A fused switch hangs on an overhead busway duct, indoors. This is its housing, to which everything inside is screwed. Datum: x from one end wall's outer face, y from the middle, z from the back's outer face; mm.

- Cover: inner face at z 110. Its rim, 434 × 194 inside, surrounds the housing. An M5 screw at x 279, z 101.5, in a nut pressed into the housing, clamps the rim, whose inner face lies at y −97.1.
- Hinges on the wall at x 0: M4 at y ±44 and ±66, z 66.
- Three plug contacts, 16 × 18, leave through the back at x 77, y 0 and ±48.
- Insulators: M4 at (77, ±86); M5 at (154, 20), (196, 20), (235, ±28.5), (348, ±28.5). Earth: M5 at (263, −64). Cover's earth wire: pressed-in M5 stud at (27.5, −66).
- Hanger: 4 mm rivets at x 128.5, y ±18 and ±78. It carries 7.25 kg and earths the housing.
- Conduit: 35 or 44 holes, end or side, z 33.
- 3,000 a year.

The housing is a tray of 430 × 190 × 110 mm in 1.52 mm DC01 steel: cut flat, folded, welded at the corners and powder coated. The hanger's seat is masked so that it earths. The tapped collars are plugged, since powder would jam their threads and part the earth screw from the steel. The holes for the pressed-in nut and stud are masked too, with the faces around them: both must grip bare steel, and the stud earths the cover.

The sheet alone would give an M5 screw 1.52 / 0.8 = 1.9 turns of thread. Each screw place in the back and at the hinges is therefore drawn up into a collar 1.3 mm high, which makes 3.5 turns.

The cover's rim stands 2.1 mm off the wall, and a screw would bend it inward. A boss pressed 2 mm out of the wall fills that gap.

Each conduit place serves both sizes. The 35 mm disc hangs on one tab 3.7 mm wide, and the ring around it on four tabs of 4 mm. The disc breaks out first and leaves the ring in place.

A window of 55 × 150 mm gives the plug contacts room to all sides.

CAD program (build123d, mm):

```python
"""Box."""

from build123d import *

G16 = 1.52
RIVET_HOLE = 4.1
LENGTH, WIDTH, DEPTH = 430, 190, 110
RELIEF, SEAM, COLLAR = 3.8, 0.2, 1.3
STAB_X, WINDOW = 77, (55, 150)
PORT, PORT_D = (27.5, -20), 22
STAY_X, STAY_Y, STAY_D = 407, (72.5, 84.5), 6.6
KNOCKOUT_X, KNOCKOUT_Z = 392, 33
KNOCKOUTS = [(44, 75, 90), (35, 90, 84)]  # for 1 1/4 in and 1 in conduit: diameter, a slit's arc, and the turn from slit to slit
FIX_Y = 28.5
SWITCH_FIXINGS = [(154, 20), (196, 20), (235, -FIX_Y), (235, FIX_Y)]
LOAD_FIXINGS = [(348, -FIX_Y), (348, FIX_Y)]
SPARE_FIXINGS = [(x, y) for x in (279, 300, 359) for y in (-FIX_Y, FIX_Y)]  # for other fuse sizes
BLOCK_FIXINGS = [(STAB_X, -86), (STAB_X, 86)]
EARTH, BOND = (263, -64), (27.5, -66)
M5_FIXINGS = [*SWITCH_FIXINGS, *LOAD_FIXINGS, *SPARE_FIXINGS, EARTH]
CATCH_X = 279
CATCH_Z = 101.5
BOSS_D, BOSS_H = 10, 2  # under the cover screw
CLINCH_HOLE, STUD_HOLE = {4: 5.4, 5: 6.4}, 5
HINGE_YS = (-55, 55)
HINGE_SCREW_YS, HINGE_SCREW_Z = [y + s for y in HINGE_YS for s in (-11, 11)], 66
HANGER_X = 126
HANGER_RIVETS = [(HANGER_X + 2.5, y) for y in (-78, -18, 18, 78)]
ON_FLOOR = (Align.CENTER, Align.CENTER, Align.MIN)


def tray(length, width, depth):
    """A folded tray; the long walls overlap the end walls, and the corners are welded."""
    with BuildPart() as part:
        Box(length, width, depth, align=ON_FLOOR)
        fillet(part.edges().group_by(Axis.Z)[0], 2 * G16)
        with Locations((0, 0, G16)):
            room = Box(length - 2 * G16, width - 2 * G16, depth, align=ON_FLOOR, mode=Mode.PRIVATE)
        add(room.fillet(G16, room.edges().group_by(Axis.Z)[0]), mode=Mode.SUBTRACT)
        with GridLocations(length, width, 2, 2):
            Box(2 * RELIEF, 2 * RELIEF, 2 * RELIEF, mode=Mode.SUBTRACT)
        with GridLocations(length, width - 2 * G16 - SEAM, 2, 2):
            Box(2 * G16, SEAM, depth, align=ON_FLOOR, mode=Mode.SUBTRACT)
    return part.part


def arc_slot(r, middle, half_angle, width):
    with BuildSketch() as slot:
        with BuildLine(mode=Mode.PRIVATE):
            path = CenterArc((0, 0), r, middle - half_angle, 2 * half_angle)
        SlotArc(path, width)
    return slot.sketch


def knockout_slit(d, arc):
    return arc_slot((d - G16) / 2, 45, arc / 2, G16)


end_wall = Plane((0, 0, HINGE_SCREW_Z), x_dir=(0, 1, 0), z_dir=(1, 0, 0))
knockouts = [Plane((LENGTH, 0, KNOCKOUT_Z), (0, 1, 0), (-1, 0, 0)), Plane((KNOCKOUT_X, -WIDTH / 2, KNOCKOUT_Z), (1, 0, 0), (0, 1, 0))]
with BuildPart() as box:
    with Locations((LENGTH / 2, 0)):
        add(tray(LENGTH, WIDTH, DEPTH))
    with BuildSketch():
        with Locations((STAB_X, 0)):
            Rectangle(*WINDOW)
        with Locations(PORT):
            Circle(PORT_D / 2)
        with Locations(BOND):
            Circle(STUD_HOLE / 2)
        with Locations(HANGER_RIVETS):
            Circle(RIVET_HOLE / 2)
        with Locations([(STAY_X, -y) for y in STAY_Y]):
            Circle(STAY_D / 2)
        with Locations((STAY_X, sum(STAY_Y) / 2)):
            SlotCenterToCenter(STAY_Y[1] - STAY_Y[0], STAY_D, rotation=90)
    extrude(amount=G16, mode=Mode.SUBTRACT)
    # The cover screw's boss; its flank leads the cover's rim over it
    for z, mode in ((0, Mode.ADD), (-G16, Mode.SUBTRACT)):
        with Locations(Plane.XZ.offset(WIDTH / 2 + z)), Locations((CATCH_X, CATCH_Z)):
            Cone(BOSS_D / 2 + BOSS_H, BOSS_D / 2, BOSS_H, align=ON_FLOOR, mode=mode)
    with BuildSketch(Plane.XZ.offset(WIDTH / 2 + BOSS_H)), Locations((CATCH_X, CATCH_Z)):
        Circle(CLINCH_HOLE[5] / 2)
    extrude(amount=-G16, mode=Mode.SUBTRACT)
    # Tapped collars
    for plane, places, d in ((Plane.XY, M5_FIXINGS, 5), (Plane.XY, BLOCK_FIXINGS, 4), (end_wall, [(y, 0) for y in HINGE_SCREW_YS], 4)):
        with Locations(plane), Locations(places):
            Cylinder((d + G16) / 2, G16 + COLLAR, align=ON_FLOOR)
            Cylinder(d / 2, G16 + COLLAR, align=ON_FLOOR, mode=Mode.SUBTRACT)
    # Knockouts: the disc hangs on one tab of 3.7, the ring on four of 4; slit, not sheared and pressed back
    with BuildSketch(*knockouts):
        for d, arc, turn in KNOCKOUTS:
            with PolarLocations(0, 4, angular_range=4 * turn):
                add(knockout_slit(d, arc))
    extrude(amount=G16, mode=Mode.SUBTRACT)

result = box.part
```
